The rear shell panel of a round robot is a thin rolled aluminium sheet with a free upper edge. This part keeps that edge round and carries a foam trim strip that fills the gap to the deck.

- Panel: inside radius 259.84 mm, reaching 51.9° to each side of the rear centre line. The part is joined to it for good, before painting.
- Trim: 8 mm high, its top 2 mm below the panel's edge, so its seat lies 10 mm below that edge. The seat's ends must be closed, as they show when the panel is off.
- Deck: a disc of radius 249 mm, flush with the panel's edge and 3 mm thick. The panel slides in horizontally against it.
- The side panels begin 0.2° beyond each end.
- 200 a year.

A flat ring segment is stiff in just the direction that keeps a panel round, and laser cutting gives its curve exactly. A rolled angle would need its curve formed.

It is cut from 1.9 mm aluminium 5052-H32, the sort of metal that welds to the panel, and is coated together with it. The outer edge follows the panel's inside at 259.84. The inner edge is at radius 250, so that the ends, which reach up to the deck's level, clear it by 1 mm as the panel slides in.

Both ends are bent up to 10.4 over all, which closes the trim's channel without extra pieces. They rise 8.5 above the seat, just over the 8 mm foam, and stay 1.5 below the panel's edge. The flat part stops at 51.0° so that the bends finish level with the panel's ends and don't touch the side panels.

The model, in build123d:

```python
"""Rear rib. Its middle, on the panel's rear centre line, lies toward -y, and z = 0 is its underside, 11.9 below the panel's edge."""

import math
from build123d import *

SHEET_T = 1.9  # sheet of brackets and ribs
SKIN_T = 2.66  # aluminium of the shell


def polar(r, a):
    return (r * math.sin(math.radians(a)), -r * math.cos(math.radians(a)))


SHELL_R = 262.5
SHELL_IN = SHELL_R - SKIN_T
REAR_SEAM = 128
REAR_GAP = 0.1
REAR_HALF = 180 - REAR_SEAM - REAR_GAP
RIB_IN = 250
RIB_UPSTAND = 10.4


def sector(r0, r1, a0, a1, z=0):
    """A piece of a ring round the robot's axis, at height z."""
    with BuildSketch(Plane.XY.offset(z)) as ring:
        with BuildLine():
            for r in (r0, r1):
                ThreePointArc(polar(r, a0), polar(r, (a0 + a1) / 2), polar(r, a1))
            for a in (a0, a1):
                Line(polar(r0, a), polar(r1, a))
        make_face()
    return ring.sketch


def tangent(a, z=0, r=SHELL_R):
    """The plane that touches the shell at angle a: x runs round it, y up, z outward."""
    return Plane((*polar(r, a), z), x_dir=(*polar(1, a + 90), 0), z_dir=(*polar(1, a), 0))


def bent(plane, corners, t, radii):
    """The section of a bent sheet: corners of its middle line, thickness, and the inner radius of each bend."""
    with BuildSketch(plane) as section:
        with BuildLine() as middle:
            Polyline(*corners)
            for corner, r in zip(corners[1:-1], radii):
                fillet(middle.vertices().sort_by_distance((*corner, 0))[0], r + t / 2)
        trace(line_width=t)
    return section.sketch


def make_band(r0, r1, a0, a1, height):
    with BuildPart() as band:
        extrude(sector(r0, r1, a0, a1), amount=height, dir=(0, 0, 1))
    return band.part


def rib_half(half, setback):
    """Half the angle of a rib's flat part, between its two bends."""
    return half - setback - math.degrees(2 * SHEET_T / RIB_IN)


REAR_RIB = rib_half(REAR_HALF, 0)
half = REAR_RIB

with BuildPart() as rib:
    add(make_band(RIB_IN, SHELL_IN, -half, half, SHEET_T))
    end = bent(tangent(half, 0, SHELL_IN), [(0, SHEET_T / 2), (1.5 * SHEET_T + 0.001, SHEET_T / 2), (1.5 * SHEET_T + 0.001, RIB_UPSTAND)], SHEET_T, [SHEET_T])
    upstand = extrude(end, amount=SHELL_IN - RIB_IN, dir=(*polar(-1, half), 0))
    mirror(upstand, about=Plane.YZ)

result = rib.part
```
